Design the removable front of a robot's sensor tower. Zero is the foot of its front face, level with the deck's top; measure up and back from there.

The tower's side sheets have inner faces 496 apart. Their front edge is upright to 528 up, then leans back 72 over the next 60. Their 4.5 mm screw holes lie 17 behind that edge, at 23, 158, 293 and 428 up, and one 48 along the slope. Screws go in from outside, with no reach behind. The roof's underside is at 586. The tower's own floor starts 39.5 back.

A light bar with a lens of 399.4 x 15.4, round-ended, shines through at 423 up. An aerial sits outside at 50 up. Its 3 mm lead passes inward, and its cover takes 4.2 mm screws from inside, 62 either side. Rain, sun; 50 a year.

The panel follows the side sheets' edge, so it is one sheet of 2 mm 5052, 496 wide over its folded sides, which lie against them. It rises 528, bends back along the slope, and ends in a 22 mm lip under the roof. At the bottom it turns in by 39 to meet the tower's floor and close the gap there.

Flanges 28 wide fold back along both sides, in two lengths each, because a fold can't run round the corner of the slope. They hold ten pressed-in M4 nuts, 17 behind the face, so the screws need no hand inside and the panel lifts off forwards.

The light shows through a slot of 400 x 16, which leaves 0.3 round the lens. A 10 mm hole lets the aerial's lead in, with a 4.5 mm screw hole on each side. All are cut by laser before folding.

Folding needs a relief slit of 1 x 3.5 at each of the eight flange ends, and fitting needs a gap of 0.5 along the side edges that have no flange and at the tower's floor. Left open, they would let rain in, as would the 0.3 round the lens. So the slits are welded shut and dressed flush before painting, and the light bar is glued to the panel's back all round the slot. Non-setting sealant goes into the joints with the sides, floor and roof when the panel is fitted; it lets the panel come off again, and is renewed each time.

CAD program (FreeCAD, mm):

```python
"""Front panel, in the robot's axes: x runs back, z up, and y = 0 is the middle. The foot of its front face lies at x = -705, z = 652."""

import math

import FreeCAD as App
import Part
from FreeCAD import Vector

RIM_TOP = 652
T, BEND_R = 2, 2  # every body panel: thickness and inside radius
SET = T + BEND_R  # from a folded corner to the start of its bend
NOSE_X = -665
TOWER_Y = 250
TOWER_X = -705
ROOF_Z = 1240
BROW_Z = 1180
BROW_X = -633
BROW_UP = Vector(BROW_X - TOWER_X, 0, ROOF_Z - BROW_Z).normalize()
BROW_IN = Vector(BROW_UP.z, 0, -BROW_UP.x)
FLANGE_W = 28
FLANGE_BOLT = 17
FRONT_BOLT_ZS = (675, 810, 945, 1080)
LAP_GAP = 0.5  # non-setting sealant fills it, and the joints with floor and roof, when the panel is fitted
SLOT_W, SLOT_H, SLOT_Z = 400, 16, 1075
AERIAL_Z = 702
AERIAL_BOLT_Y = 62
CLEARANCE = {3: 3.4, 4: 4.5, 5: 5.5, 6: 6.6, 8: 9}
CLINCH = {4: (5.4, 7.9, 2), 5: (6.4, 8.7, 2), 6: (8.7, 11, 4)}  # hole, body, height
UP = Vector(0, 0, 1)
AFT = Vector(1, 0, 0)
RIGHT = Vector(0, 1, 0)
SIDES = (-1, 1)


def facing(point, way, across):
    """A place at point whose z axis points along way and x axis along across."""
    return App.Placement(point, App.Rotation(across, way.cross(across), way, "ZXY"))


def outline(corners):
    """A polygon in the XY plane. A third number at a corner is its radius."""
    points = [Vector(c[0], c[1], 0) for c in corners]
    bends = []
    for i, corner in enumerate(corners):
        point = points[i]
        if len(corner) < 3:
            bends.append((point,))
            continue
        radius = corner[2]
        a = (points[i - 1] - point).normalize()
        b = (points[(i + 1) % len(points)] - point).normalize()
        half = a.getAngle(b) / 2
        setback = radius / math.tan(half)
        middle = point + (a + b).normalize() * (radius / math.sin(half) - radius)
        bends.append((point + a * setback, middle, point + b * setback))
    edges = []
    for i, bend in enumerate(bends):
        edges.append(Part.LineSegment(bends[i - 1][-1], bend[0]).toShape())
        if len(bend) == 3:
            edges.append(Part.Arc(*bend).toShape())
    return Part.Face(Part.Wire(edges))


def strip(place, line, length, t=T, r=BEND_R):
    """A folded sheet, length long on the z axis of place: its metal lies on the left of line."""
    points = [Vector(u, v, 0) for u, v in line]
    ways = [(b - a).normalize() for a, b in zip(points, points[1:])]
    near, far = [], []
    for point, a, b in zip(points, [ways[0], *ways], [*ways, ways[-1]]):
        other = point + UP.cross(a + b) * (t / (1 + a.dot(b)))
        turn = a.cross(b).z
        radii = ((), ()) if abs(turn) < 1e-9 else ((r + t,), (r,)) if turn > 0 else ((r,), (r + t,))
        near.append((point.x, point.y, *radii[0]))
        far.append((other.x, other.y, *radii[1]))
    sheet = outline(near + far[::-1]).extrude(Vector(0, 0, length))
    return sheet.transformed(place.toMatrix())


def flange(start, end, inward, leg, length):
    """A square flange along the outer corner start to end; inward points into the sheet, leg along the flange."""
    normal = inward.cross(leg)
    origin = start if normal.dot(end - start) > 0 else end
    return strip(facing(origin, normal, inward), [(0, length), (0, 0), (SET + 1, 0)], (end - start).Length)


def drill(places, d, depth=3 * T):
    """Cutters for holes from each place down its z axis."""
    return [Part.makeCylinder(d / 2, depth, Vector(0, 0, -depth)).transformed(place.toMatrix()) for place in places]


def on_sides(points, y):
    """Places on both flanks, facing outward, from (x, z) points."""
    return [facing(Vector(x, s * y, z), Vector(0, s, 0), AFT) for s in SIDES for x, z in points]


def on_front(points, x, way):
    return [facing(Vector(x, y, z), way, RIGHT) for y, z in points]


def xz(point):
    return point.x, point.z


BROW = Vector(TOWER_X, 0, BROW_Z)
FRONT_BOLTS = [(TOWER_X + FLANGE_BOLT, z) for z in FRONT_BOLT_ZS] + [xz(BROW + BROW_UP * 48 + BROW_IN * FLANGE_BOLT)]
FRONT_SCREWS = on_sides(FRONT_BOLTS, TOWER_Y)
AERIAL_SCREWS = on_front([(s * AERIAL_BOLT_Y, AERIAL_Z) for s in SIDES], TOWER_X + T, AFT)

y, top = TOWER_Y - T, ROOF_Z - T
crest = BROW + BROW_UP * ((top - BROW_Z) / BROW_UP.z)
part = strip(
    facing(Vector(0, y - LAP_GAP, 0), Vector(0, -1, 0), AFT),
    [(crest.x + 22, top), xz(crest), (TOWER_X, BROW_Z), (TOWER_X, RIM_TOP), (NOSE_X - 1, RIM_TOP)],
    2 * (y - LAP_GAP),
)
for s in SIDES:
    for foot, up, inward, start, end in (
        (Vector(TOWER_X, 0, RIM_TOP), UP, AFT, 6, BROW_Z - RIM_TOP - 16),
        (BROW, BROW_UP, BROW_IN, 26, 72),
    ):
        corner = foot + RIGHT * (s * y)
        notch = Part.makeBox(2 * T, 2 * SET, end - start + 2, Vector(-T, -SET, 0))
        place = facing(corner + up * (start - 1), up, inward)
        part = part.cut(notch.transformed(place.toMatrix()))  # its ends stay as relief slits: weld shut and dress flush before painting
        part = part.fuse(flange(corner + up * start, corner + up * end, Vector(0, -s, 0), inward, FLANGE_W)).removeSplitter()

# the light bar is glued on behind, all round the slot
r = SLOT_H / 2
end = SLOT_W / 2 - r
slot = Part.Wire([
    Part.LineSegment(Vector(TOWER_X, -end, SLOT_Z - r), Vector(TOWER_X, end, SLOT_Z - r)).toShape(),
    Part.Arc(Vector(TOWER_X, end, SLOT_Z - r), Vector(TOWER_X, end + r, SLOT_Z), Vector(TOWER_X, end, SLOT_Z + r)).toShape(),
    Part.LineSegment(Vector(TOWER_X, end, SLOT_Z + r), Vector(TOWER_X, -end, SLOT_Z + r)).toShape(),
    Part.Arc(Vector(TOWER_X, -end, SLOT_Z + r), Vector(TOWER_X, -end - r, SLOT_Z), Vector(TOWER_X, -end, SLOT_Z - r)).toShape(),
])
holes = [
    Part.Face(slot).extrude(AFT * T),
    Part.makeCylinder(5, T, Vector(TOWER_X, 0, AERIAL_Z), AFT),
]
holes += drill(FRONT_SCREWS, CLINCH[4][0])
holes += drill(AERIAL_SCREWS, CLEARANCE[4])

result = part.cut(holes)
Part.show(result)
```
